- Housing at a manipulator's wrist, where the pitch axis (z) and the roll axis (x) cross. That crossing is the datum.
- Forearm side, +z: a shaft flange, 38 mm across, carries the block. Its face lies at z = 23.5 and has four M3 threads on a 32 mm circle. A 12 mm shaft passes through it. The forearm starts at z = 35, and a ring on it, 54 mm across, reaches down to z = 28.5.
- Hand side, +x: a bearing 25 x 37 x 10 from x = 21 to 31. A ring, 54 mm across with four M3 screws on a 45 mm circle, holds its outer half and meets the block at x = 26. The hand starts at x = 34.
- Inside: mitre gears up to 32 mm across, with backs 17.5 mm from the crossing on both axes. A thrust washer behind the z gear ends at z = 20.
- A flat cover, 52 x 54 mm, closes the side at z = −23. Its four M3 screws stand 43.6 x 45.6 mm apart.
- Torque: up to 7 N m about either axis.
- Ten a year.

Both gear axes must cross at one point, so their seats belong in one solid piece. It is milled from 6061-T6, 52 x 54 x 50 mm.

A single pocket, 38 x 40 mm and 43 mm deep, opens toward the cover. Its 7 mm corners suit a long cutter, and it leaves about 3 mm round the gears. The pocket's floor at z = 20 is also the face for the thrust washer, so its depth sets the mesh.

All working walls are 7 mm thick. On the forearm side a pilot 3.5 mm deep centres the flange, and four countersunk M3 screws go in from inside, before the gears. At 7 N m each carries 7 / (4 × 0.016) = 110 N. On the hand side the bearing sits 5 mm deep against the lip of a 34 mm hole, wide enough to pass the roll gear together with its shaft.

The model, in build123d:

```python
"""Wrist block."""

import math
from functools import cache
from build123d import *

PITCH = {2: 0.4, 3: 0.5, 4: 0.7, 5: 0.8, 6: 1, 8: 1.25, 12: 1.75}  # ISO 261, coarse
CLEAR = {2: 2.4, 3: 3.4, 4: 4.5, 5: 5.5, 6: 6.6, 8: 9, 12: 13}  # ISO 273, medium; M12 fine
SUNK = 2.24  # ISO 10642: head over thread
BEARING_3805 = (25, 37, 10)
CHAIN_04C = dict(pitch=6.35, roller=3.3, inside=3.1, over=6.4, pin=2.3, pin_l=7.9, plate=6, tooth=2.8)  # ISO 606 (ANSI 25); its press-fit connecting link is 8.4 wide
CHAIN_05B = dict(pitch=8, roller=5, inside=3, over=6.6, pin=2.3, pin_l=8.6, plate=7.1, tooth=2.8)  # ISO 606; its connecting link is 9.9 wide
EASE = 0.4
CASE_X = (-60, 58)
STACK_END = 40
STACK_WASHER_T = 1
STACK_PLAY = 0.05
HEAVY_WORM = dict(name="Heavy worm", module=1.5, d=17, half=12.5, face=13, bearing=708)
LIGHT_WORM = dict(name="Arm worm", module=1.25, d=15, half=11, face=10, bearing=608)
STAGES = {25: (HEAVY_WORM, 29), 20: (HEAVY_WORM, 10.5), 16: (LIGHT_WORM, -6), 12: (LIGHT_WORM, -23), 8: (LIGHT_WORM, -39)}  # by shaft: the set and its x
SHAFTS = (25, 20, 16, 12, 8)
WALL = 7
GAP = 8
BLOCK_R = 2
ELBOW_RUN = dict(name="Elbow chain", chain=CHAIN_05B, teeth=16, links=88, lane=10.2, play=0.2, hub=26, jack=20)  # each chain has a lane wider than its connecting link; play: between its sprocket and the next; jack: its set screw
UPPER_RUN = dict(name="Upper arm chain", chain=CHAIN_04C, teeth=21, links=112, lane=8.6, play=0.2, hub=26, jack=25)
FORE_RUN = dict(name="Forearm chain", chain=CHAIN_04C, teeth=16, links=104, lane=8.6, play=0.4, hub=24, jack=20)
UPPER = dict(length=287, inside=36, deep=60, block=66, half=35, room=50, window=77, runs=(ELBOW_RUN, UPPER_RUN, UPPER_RUN, UPPER_RUN))  # stock tube 60 x 40 x 2
FORE = dict(length=278.5, inside=26, deep=50, block=56, half=30, room=40, window=72, runs=(FORE_RUN, FORE_RUN, FORE_RUN))  # stock tube 50 x 30 x 2; the length is its chains'
CLIP_LAND = 1.2  # the first sprocket in a link is that much shorter toward the joint, which leaves at least 2 of shaft beyond the circlip
UPPER_FACE = CASE_X[1] + GAP  # the upper arm's face that looks at the shoulder, from the arm's upright swing axis
COLLAR_SEAT = 5
COLLAR_LIP_D = 34
COLLAR_PCD = 45
FLANGE_D = 38
FLANGE_SUNK = 3.5
FLANGE_PCD = 32
WRIST_HALF, WRIST_L, WRIST_ROOM, WRIST_COVER_T = 27, 26, (19, 20), 4
MITRE_LARGE = dict(module=1.25, teeth=24, face=5.5, back=17.5, hub=22)
MITRE_HEX = 12
HAND_Z = (WRIST_L + GAP, 71)
GRIP_SCREW = 6
FLIP = Rot(180, 0, 0)
DOWN = (Align.CENTER, Align.CENTER, Align.MAX)


def polar(radius, angle):
    return radius * math.cos(math.radians(angle)), radius * math.sin(math.radians(angle))


def circle_of(count, pcd, start=45):
    return [polar(pcd / 2, start + 360 * k / count) for k in range(count)]


def level(z, up=1):
    """The face at height z that looks up or down; x stays x."""
    return Pos(0, 0, z) if up > 0 else Pos(0, 0, z) * FLIP


def spots(face, points):
    """Places on a face; on one that looks down, points keep their x and y."""
    down = Plane(face).z_dir.Z < -0.999
    return [face * Pos(x, -y if down else y) for x, y in points]


def drill(places, d, depth):
    with Locations(*places):
        Cylinder(d / 2, depth, align=DOWN, mode=Mode.SUBTRACT)


def tap(places, d, depth, blind=True):
    """A thread at its major diameter; under a blind one the tap drill goes on."""
    drill(places, d, depth)
    if blind:
        drill(places, d - PITCH[d], depth + 2 * PITCH[d])


def countersink(places, d, depth, deeper=0.0):
    drill(places, CLEAR[d], depth)
    with Locations(*places):
        Cone(d / 2, SUNK * d / 2 + deeper, (SUNK - 1) * d / 2 + deeper, align=DOWN, mode=Mode.SUBTRACT)


def seat(places, d, depth):
    """A bore with a lead-in."""
    drill(places, d, depth)
    with Locations(*places):
        Cone(d / 2, d / 2 + EASE, EASE, align=DOWN, mode=Mode.SUBTRACT)


COLLAR_SCREW_AT = circle_of(4, COLLAR_PCD)


def bearing_wall(face, wall, bearings=1):
    """Seat for the inner half of a joint's bearings, with the threads for its collar."""
    seat([face], BEARING_3805[1], bearings * BEARING_3805[2] - COLLAR_SEAT)
    drill([face], COLLAR_LIP_D, wall)
    tap([face * Pos(p) for p in COLLAR_SCREW_AT], 3, 6.5)


def flange_wall(face, screws, bore):
    """Pilot for a trunnion's flange, whose screws come from inside."""
    seat([face], FLANGE_D, FLANGE_SUNK)
    drill([face], bore, WALL)
    countersink([face * level(-WALL, -1) * Pos(p) for p in circle_of(screws, FLANGE_PCD, 180 / screws)], 3, WALL)


def wheel_span(shaft):
    """From a wheel's back to the end of its hub, which runs on the washer behind the next wheel outward."""
    backs = [x - size["face"] / 2 for size, x in STAGES.values()]
    k = SHAFTS.index(shaft)
    return backs[k], backs[k - 1] - STACK_WASHER_T - STACK_PLAY if k else STACK_END


def chain_z(link, k):
    """The middle of a link's k-th chain, from the face of the end block."""
    lanes = [run["lane"] for run in link["runs"]]
    return WALL + (link["inside"] - sum(lanes)) / 2 + sum(lanes[:k]) + lanes[k] / 2


def hub_span(link, k, face, way=1):
    """The two faces of the sprocket for a link's k-th chain, in a block that stands on face and reaches that way."""
    run = link["runs"][k]
    half = (run["lane"] - run["play"]) / 2
    return tuple(face + way * (chain_z(link, k) + z) for z in (CLIP_LAND * (k == 0) - half, half))[::way]


TRUNNION_BACK = UPPER_FACE + FLANGE_SUNK
TRUNNIONS = {  # bearings, size of the hexagon end, bore, where the hexagon starts and ends, screws in the flange
    "shoulder": (2, 25, 20, *(TRUNNION_BACK - x for x in wheel_span(25)[::-1]), 6),
    "elbow": (1, 20, 16, *hub_span(UPPER, 0, FLANGE_SUNK + GAP), 4),
    "wrist": (1, 16, 12, *hub_span(FORE, 0, FLANGE_SUNK + GAP), 4),
    "roll": (1, 12, GRIP_SCREW, HAND_Z[0] + FLANGE_SUNK - MITRE_LARGE["back"], HAND_Z[0] + FLANGE_SUNK - MITRE_HEX, 4),
}
WRIST_FLOOR = WRIST_COVER_T - WRIST_HALF
WRIST_SCREWS = [(x * (WRIST_L - 4.2), y * (WRIST_HALF - 4.2)) for x in (-1, 1) for y in (-1, 1)]
TO_HAND = Rot(0, 90, 0)


@cache
def make_wrist_block():
    """z is the pitch axis, x the roll axis; both mitre pairs lie inside."""
    with BuildPart() as block:
        with BuildSketch(Plane.XY.offset(WRIST_FLOOR)):
            RectangleRounded(2 * WRIST_L, 2 * WRIST_HALF, BLOCK_R)
        extrude(amount=WRIST_HALF - WRIST_FLOOR)
        with BuildSketch(Plane.XY.offset(WRIST_FLOOR)):
            RectangleRounded(2 * WRIST_ROOM[0], 2 * WRIST_ROOM[1], 7)
        extrude(amount=WRIST_HALF - WALL - WRIST_FLOOR, mode=Mode.SUBTRACT)
        flange_wall(level(WRIST_HALF), 4, TRUNNIONS["wrist"][2] + 2)
        bearing_wall(TO_HAND * level(WRIST_L), 15)
        tap(spots(level(WRIST_FLOOR, -1), WRIST_SCREWS), 3, 5)
    return block.part


result = make_wrist_block()
```
